The control board of a 3D printer stands on a plywood shelf in the machine's base. This part carries the board and keeps it off the shelf. Positions are from the board's centre, on the shelf's top.

- Board: 135 × 75 × 1.6 mm, 110 g, with four 3.2 mm holes at (±63.5, ±33.5).
- Shelf: 6 mm thick, with two 5 mm holes for M4 screws at (±40, 0).
- Coolant hoses, 4 mm thick, lie on the same shelf. The board's underside must be at least 8 mm up, so that a leak runs below it.
- Nothing conductive may touch the board's underside.
- Free shelf area: 170 × 110 mm.
- Air up to 50 °C; the only load is the board and the push of its plugs.
- 20 a year.

The board needs four insulated supports and a way down to two shelf holes. Printed ABS gives both in one piece, without tooling, and stands the 50 °C.

A plate of 139 × 79 × 3 mm reaches 2 mm past the board all round. Four round bosses, 7 mm across, rise to 9 mm above the shelf, which clears the hoses and meets the 8 mm asked for. Each has a 2.3 mm pilot hole through its full height, so a 2.9 × 9.5 tapping screw holds the board without inserts: 7.9 mm of it enters the boss.

The two 4.5 mm holes for the shelf screws lie under the board. An M4 cap head is 4 mm high and ends 7 mm above the shelf, 2 mm below the board, so any solder tails right above it must be trimmed short. The tray is therefore screwed down first and the board goes on afterwards. Flat underside and upright bosses print without supports.

The part in FreeCAD (millimetres):

```python
"""Controller tray."""

import FreeCAD as App
import Part
from FreeCAD import Vector

SIDES = (-1, 1)
CORNERS = [(sx, sy) for sy in SIDES for sx in SIDES]
CLEAR = {3: 3.4, 4: 4.5, 5: 5.5, 8: 8.4}  # clearance holes
PILOT = 2.3  # pilot hole of a 2.9 tapping screw
CONTROLLER_L = 135
CONTROLLER_W = 75
CONTROLLER_HOLES = [(sx * 63.5, sy * 33.5) for sx, sy in CORNERS]
TRAY_FLOOR, TRAY_BOSS = 3, 9
CONTROLLER_TRAY_SCREWS = [(s * 40, 0) for s in SIDES]

length = CONTROLLER_L + 4
width = CONTROLLER_W + 4
holes = CONTROLLER_HOLES
screws = CONTROLLER_TRAY_SCREWS

tray = Part.makeBox(length, width, TRAY_FLOOR, Vector(-length / 2, -width / 2, 0))
tray = tray.makeFillet(4, [e for e in tray.Edges if e.BoundBox.ZLength > TRAY_FLOOR / 2])

bosses = [Part.makeCylinder(3.5, TRAY_BOSS, Vector(x, y, 0)) for x, y in holes]
tray = tray.multiFuse(bosses).removeSplitter()

bores = [Part.makeCylinder(PILOT / 2, TRAY_BOSS, Vector(x, y, 0)) for x, y in holes]
bores += [Part.makeCylinder(CLEAR[4] / 2, TRAY_FLOOR, Vector(x, y, 0)) for x, y in screws]
tray = tray.cut(bores).removeSplitter()

result = tray
Part.show(result)
```
